This wall of a steered fork holds one end of the drive axle, the motor's gearbox and the gears between them. Datum: axle centre, y up.

On the outer face:
- At y = 0, a bearing housing: 94 mm spigot, four M8 on a 114 mm circle.
- At y = 120, a gear stub: 25 mm spigot, four M8 on 60 mm.
- A greased gear case: flange 210 mm wide from y = -90 to 294, lower corners of radius 40. Ten M6 screws: x = ±96 at y = 30, 102 and 174; x = ±72 at y = -66 and 270.

On the inner face at y = 204, a gearbox: 80 mm pilot, with four M8 threads of its own on a 130 mm circle.

The circles' screws sit at 45 degrees. A turning plate lies at y = 305, and cross ties join the wall from there down to y = 105. A skid pushes 5.4 kN sideways at the axle. 20 a year.

Three shafts must keep their centres, and the wall must survive a skid. It also closes the gear case, so its face has to cover the whole flange.

I cut it from 12.7 mm S235 plate, 210 mm wide and 395 mm high, with the case's 40 mm corners at the foot. The skid bends it most just below the ties. At y = 100 the screw holes leave about 186 mm of width, so the stress is 5,400 N x 100 mm / 5,000 mm³ = 108 MPa, less than half of yield.

Housing, stub and case screw into threads in the plate, because nuts between the wall and the wheel would be hard to reach. The M8 screws reach 10 mm in, which is 1.25 diameters. The gearbox has its own threads, so its four holes are plain 9 mm.

Welding to the plate and ties would pull laser-cut bores out of place. The 94, 25 and 80 mm seats are therefore bored afterwards in one set-up, which fixes the gear centres.

CAD program (FreeCAD, mm):

```python
"""Motor cheek. It is the back of the gear case."""

import math
import FreeCAD as App
import Part
from FreeCAD import Vector

Y = Vector(0, 1, 0)
SIDES = (1, -1)


def grid(xs, ys):
    """All the points that these coordinates make."""
    return [Vector(x, y, 0) for x in xs for y in ys]


def moved(points, by):
    return [p + by for p in points]


def both(*values):
    return [side * v for v in values for side in SIDES]


def row(count, pitch):
    return [(k - (count - 1) / 2) * pitch for k in range(count)]


def polar(radius, angle):
    return radius * math.cos(math.radians(angle)), radius * math.sin(math.radians(angle))


def ring(circle, count, start=0):
    return [Vector(*polar(circle / 2, start + k * 360 / count), 0) for k in range(count)]


T13 = 12.7
CLEAR = {3: 3.4, 4: 4.5, 5: 5.5, 6: 6.6, 8: 9, 10: 11, 12: 13.5}

TRACTION_PILOT = 80
TRACTION_CIRCLE = 130
TRACTION_SCREW = 8
WHEEL_D = 250
FORK_W = 210
FORK_NOSE = 90
FORK_TOP = 430
FORK_R = 40
HOUSING_D = 94
HOUSING_CIRCLE = 114
GEAR_MODULE, MOTOR_TEETH, MID_TEETH, WHEEL_TEETH = 3, 24, 32, 48  # 5.3 kN on a tooth at peak torque, 165 MPa at its root
MID_C = GEAR_MODULE * (WHEEL_TEETH + MID_TEETH) / 2  # above the axle
MOTOR_C = MID_C + GEAR_MODULE * (MID_TEETH + MOTOR_TEETH) / 2
STUB_D = 25
STUB_CIRCLE = 60
CASE_SCREWS = grid(both(96), [MOTOR_C / 2 + v for v in row(3, 72)]) + grid(both(72), (-66, MOTOR_C + 66))


def holes(points, d):
    """Cylinders through the cheek's thickness, to cut away."""
    return [Part.makeCylinder(d / 2, T13, p) for p in points]


def fork_cheek():
    """The axle is the origin, and +y is up."""
    plate = Part.makeBox(FORK_W, FORK_NOSE + FORK_TOP - WHEEL_D / 2, T13, Vector(-FORK_W / 2, -FORK_NOSE, 0))
    corners = [
        e for e in plate.Edges
        if abs(e.CenterOfMass.y + FORK_NOSE) < 0.01 and abs(e.CenterOfMass.z - T13 / 2) < 0.01
    ]
    plate = plate.makeFillet(FORK_R, corners)
    return plate.cut(holes([Vector(0, 0, 0)], HOUSING_D) + holes(ring(HOUSING_CIRCLE, 4, 45), 8))


cheek = fork_cheek().cut(
    holes([Y * MID_C], STUB_D)
    + holes(moved(ring(STUB_CIRCLE, 4, 45), Y * MID_C), 8)
    + holes([Y * MOTOR_C], TRACTION_PILOT)
    + holes(moved(ring(TRACTION_CIRCLE, 4, 45), Y * MOTOR_C), CLEAR[TRACTION_SCREW])
    + holes(CASE_SCREWS, 6)
)

result = cheek
Part.show(result)
```
